An air piston needs a piece on its front that carries a sensing magnet, closes an air cushion and takes the end stop. The datum is the stop face; "ahead" is the way the rod runs out.

1. Rod: 20 mm ahead of the datum, shoulder at the datum, 14 mm behind it. The piston screws up from behind and clamps the piece.
2. Magnet: a brittle ring 61 x 36 x 5 mm, glued. It may take neither clamping nor impact.
3. Cushion seal: lips on 24 mm, 2 mm ahead of the datum at the stop. It must close over the last 8 mm or more.
4. The collar enters a pocket 26 mm across. From 9.4 mm ahead it narrows evenly to 23 mm at a bush, which begins 12 mm ahead; don't touch either.
5. Stop floor: flat from 27 to 51 mm across, but for a 6 mm slot on one side; outside that a rim stands 1 mm proud.
6. Barrel bore 63 mm. Stop load 3,120 N.

Three jobs share one axis, so one turned piece does them. Aluminium 6061-T6 is light and leaves the magnet's field alone.

The blow goes through a solid hub 35.8 mm across. It lands on about 375 mm² of floor, 8 MPa at 3,120 N, and passes the load straight to rod and piston. The magnet sits round this hub against a flange 1.2 mm thick. The flange starts 1.5 mm behind the stop face, so it clears the proud rim by 0.5 mm. Behind it the hub is 5.2 mm long for the 5 mm magnet, which leaves 0.2 mm for glue and tolerance and keeps the piston's clamping off it.

The collar is 24 mm across and reaches 11.5 mm ahead, 0.5 mm short of the bush. A slim 1.5 mm taper opens the seal's lips, and clears the narrowing pocket by about 0.5 mm. Its bore is 20.2 mm, so the rod doesn't bind in it.

The collar is turned first, so that collar, stop face and bore run true together.

The part in CadQuery (millimetres):

```python
"""Magnet holder. With the cushion collar on its front, round the rod. Z is 0 at the stop face and points behind it; ahead is -Z."""

import cadquery as cq

EDGE = 0.5  # lead-in chamfer
COLLAR_D, COLLAR_BORE, COLLAR_L, COLLAR_LEAD = 24, 20.2, 11.5, 1.5
SEAT_D = 14
HOLDER_NOSE, HOLDER_T, HOLDER_D = 1.5, 1.2, 62  # its solid hub is the front stop; the flange stays 0.5 clear of the floor's proud rim
MAGNET_T = 5
MAGNET_BORE = 36
MAGNET_PLAY = 0.2
MAGNET_Z = HOLDER_NOSE + HOLDER_T
HOLDER_L = MAGNET_Z + MAGNET_T + MAGNET_PLAY


def about_z(profile):
    """A round piece along Z, from the (diameter, z) corners of its half section."""
    return cq.Workplane("XZ").polyline([(d / 2, z) for d, z in profile]).close().revolve(360, (0, 0), (0, 1))


HOLDER_HUB = MAGNET_BORE - MAGNET_PLAY
HOLDER_OUTSIDE = [(COLLAR_D - COLLAR_LEAD, -COLLAR_L), (COLLAR_D, COLLAR_LEAD - COLLAR_L), (COLLAR_D, 0),
                  (HOLDER_HUB - 0.6, 0), (HOLDER_HUB, 0.3), (HOLDER_HUB, HOLDER_NOSE), (HOLDER_D - 0.6, HOLDER_NOSE), (HOLDER_D, HOLDER_NOSE + 0.3),
                  (HOLDER_D, MAGNET_Z), (HOLDER_HUB, MAGNET_Z), (HOLDER_HUB, HOLDER_L - EDGE), (HOLDER_HUB - 2 * EDGE, HOLDER_L)]
HOLDER_BORE = [(COLLAR_BORE + 0.6, -COLLAR_L), (COLLAR_BORE, 0.3 - COLLAR_L), (COLLAR_BORE, 0), (SEAT_D + 2 * EDGE, 0), (SEAT_D, EDGE), (SEAT_D, HOLDER_L)]
profile = [*HOLDER_OUTSIDE, *HOLDER_BORE[::-1]]

result = about_z(profile)
```
